This upright shaft is the spine of a three-armed drum holder. Heights are from the middle of the cast socket that holds its foot, which is 35 mm tall, with a 13 mm bore countersunk at 90 degrees to 15 mm at the top. A hub 13 mm tall with a 15 mm bore sits at the upper end, centred at 105 mm. Between them an M16 x 2 nut, 16 mm tall, travels from the socket's top until its upper face is at 65 mm, and pushes a ring with a 16.2 mm bore along the shaft above it. One arm may carry 200 N at 185 mm from the axis, and the arms can lift the hub with 700 N. The shaft shows and is plated. 20,000 are made a year.

An M16 thread with a press fit at each end is a lathe job, so I turn it from solid 16 mm bar in free-cutting steel 11SMnPb30. A thin tube would lose its wall to the thread.

The foot is 13.02 mm, 0.02 mm tight in the socket, and a 45 degree cone above it seats in the countersink. The foot is also the thinnest section: 200 N x 185 mm over 217 mm³ is 171 MPa. If all of it reached the 3 mm cross hole it would be 280 MPa, against a yield of about 410.

The thread is 50 mm long, which covers the nut's travel. The ring slides over the thread's crests, and onto the plain shank above as the arms fold. The top steps down to 15.02 mm, and the shoulder sets the hub's height. Since the arms lift the hub away from that shoulder, a cross hole takes a 3 mm pin. A second, blind hole in the foot takes another pin.

The part in OpenSCAD (millimetres):

```openscad
// Basket shaft.

$fn = 96;

DRILL_POINT = 1 / tan(59);
TIGHT = 0.02;
PIN_D = 3;
GROOVED_PIN_L = 8;
BOLT_Z = 444;
DISC_D = 35;
SOCKET_D = 24;
SHAFT_PIN_Z = 10;
SHAFT_STUD_Z = -8;
STUD_DEPTH = GROOVED_PIN_L + 1;  // of the foot's blind pin hole, from the outside of the socket, which is 24 mm across
HUB_Z = 549;
ARM_W = 13;
SHAFT_D = 16;
SHAFT_FOOT_D = 13;
SHAFT_TOP_D = 15;
SHAFT_CONE = 1;
SHAFT_HUB = HUB_Z - BOLT_Z;
SHAFT_FOOT_R = (SHAFT_FOOT_D + TIGHT) / 2;
SHAFT_TOP_R = (SHAFT_TOP_D + TIGHT) / 2;
SHAFT_START = 1 - DISC_D / 2;
SHAFT_SEAT = SHAFT_HUB - ARM_W / 2;
SHAFT_END = SHAFT_HUB + ARM_W / 2 + 0.5;
SHAFT_NECK = DISC_D / 2 - SHAFT_CONE;
SHAFT_OUTLINE = [
    [SHAFT_FOOT_R - 0.5, SHAFT_START],
    [SHAFT_FOOT_R, SHAFT_START + 1],
    [SHAFT_FOOT_R, SHAFT_NECK],
    [SHAFT_D / 2, SHAFT_NECK + SHAFT_D / 2 - SHAFT_FOOT_R],
    [SHAFT_D / 2, SHAFT_SEAT],
    [SHAFT_TOP_R, SHAFT_SEAT],
    [SHAFT_TOP_R, SHAFT_END - 0.8],
    [SHAFT_TOP_R - 0.8, SHAFT_END]
];

module shaft() {
    rotate_extrude()
        polygon(concat([[0, SHAFT_START]], SHAFT_OUTLINE, [[0, SHAFT_END]]));
}

module pin_hole() {
    translate([0, 0, SHAFT_PIN_Z])
        rotate([90, 0, 0])
            cylinder(d = PIN_D, h = 2 * SHAFT_D, center = true);
}

module hub_hole() {
    translate([0, 0, SHAFT_HUB])
        rotate([0, 90, 0])
            cylinder(d = PIN_D, h = 2 * SHAFT_D, center = true);
}

module stud_hole() {
    translate([SOCKET_D / 2, 0, SHAFT_STUD_Z])
        rotate([0, -90, 0])
            rotate_extrude()
                polygon([
                    [0, 0],
                    [PIN_D / 2, 0],
                    [PIN_D / 2, STUD_DEPTH],
                    [0, STUD_DEPTH + PIN_D / 2 * DRILL_POINT]
                ]);
}

difference() {
    shaft();
    pin_hole();
    hub_hole();
    stud_hole();
}
```
